Attendants sometimes have to push or pull a cleaning robot by hand. Give them a grip for its sloping console; each robot has two, so 100 a year.

The grip stands on two flat seats, 168 mm apart centre to centre, each 22 mm wide and 33 long. The seats are 3 mm plates on a 3 mm sheet, and both have a 6.6 mm hole at the centre, reached from behind. Nobody may be able to unscrew the grip from the front.

Allow for 300 N on one grip, in the middle and square to the console. There must be at least 25 mm for fingers under it, and it should stand no more than 60 mm off its seats. It gets wiped with detergent daily.

A solid round rod can be threaded in its own ends, so it needs no welded feet or inserts as a tube would. I take S235 rod of 16 mm, bend it twice and paint it black.

The rod's centre line runs 35 mm above the seats. That leaves 27 mm for fingers and makes the grip 43 mm high. Even as a freely supported beam it sees only 300 × 168 / 4 = 12.6 N m, or 31 MPa, so the diameter is chosen for the hand.

The bends have a 24 mm radius on the centre line and start 11 mm above the feet. The M6 threads are 9 mm deep, so they end 2 mm before the bends. An M6 × 12 screw from behind passes 6 mm of sheet and seat and still holds 6 mm of thread.

The part in FreeCAD (millimetres):

```python
"""Handle. Stands on its feet, along y."""

from math import cos, radians, sin, tan
import FreeCAD as App
import Part
from FreeCAD import Vector

PITCH = {2.5: 0.45, 3: 0.5, 4: 0.7, 5: 0.8, 6: 1, 8: 1.25, 20: 1.5}
HANDLE_FEET = (32, 200)
HANDLE_H = 38
HANDLE_D = 16
HANDLE_R = 24
HANDLE_THREAD = 9
ROSE_T = 3


def tapped(spot, screw, depth):
    """Blind threads, drilled two pitches deeper."""
    r, core, end = screw / 2, (screw - PITCH[screw]) / 2, depth + 2 * PITCH[screw]
    thread = Part.makeCylinder(r, depth, spot)
    drill = Part.makeCylinder(core, end, spot)
    tip = Part.makeCone(core, 0, drill_tip(2 * core, 140), spot + Vector(0, 0, end))
    return thread.multiFuse([drill, tip]).removeSplitter()


def drill_tip(d, angle):
    return d / 2 / tan(radians(angle / 2))


HANDLE_L = HANDLE_FEET[1] - HANDLE_FEET[0]
HANDLE_ENDS = [Vector(0, 0, 0), Vector(0, HANDLE_L, 0)]

span, high = HANDLE_L, HANDLE_H - ROSE_T
bend = high - HANDLE_R
across, up = HANDLE_R * (1 - cos(radians(45))), bend + HANDLE_R * sin(radians(45))

p1 = Vector(0, 0, 0)
p2 = Vector(0, 0, bend)
p3 = Vector(0, HANDLE_R, high)
p4 = Vector(0, span - HANDLE_R, high)
p5 = Vector(0, span, bend)
p6 = Vector(0, span, 0)
path = Part.Wire([
    Part.LineSegment(p1, p2).toShape(),
    Part.Arc(p2, Vector(0, across, up), p3).toShape(),
    Part.LineSegment(p3, p4).toShape(),
    Part.Arc(p4, Vector(0, span - across, up), p5).toShape(),
    Part.LineSegment(p5, p6).toShape(),
])
section = Part.Wire([Part.makeCircle(HANDLE_D / 2)])
handle = path.makePipeShell([section], True, False)

for spot in HANDLE_ENDS:
    handle = handle.cut(tapped(spot, 6, HANDLE_THREAD))

result = handle
Part.show(result)
```
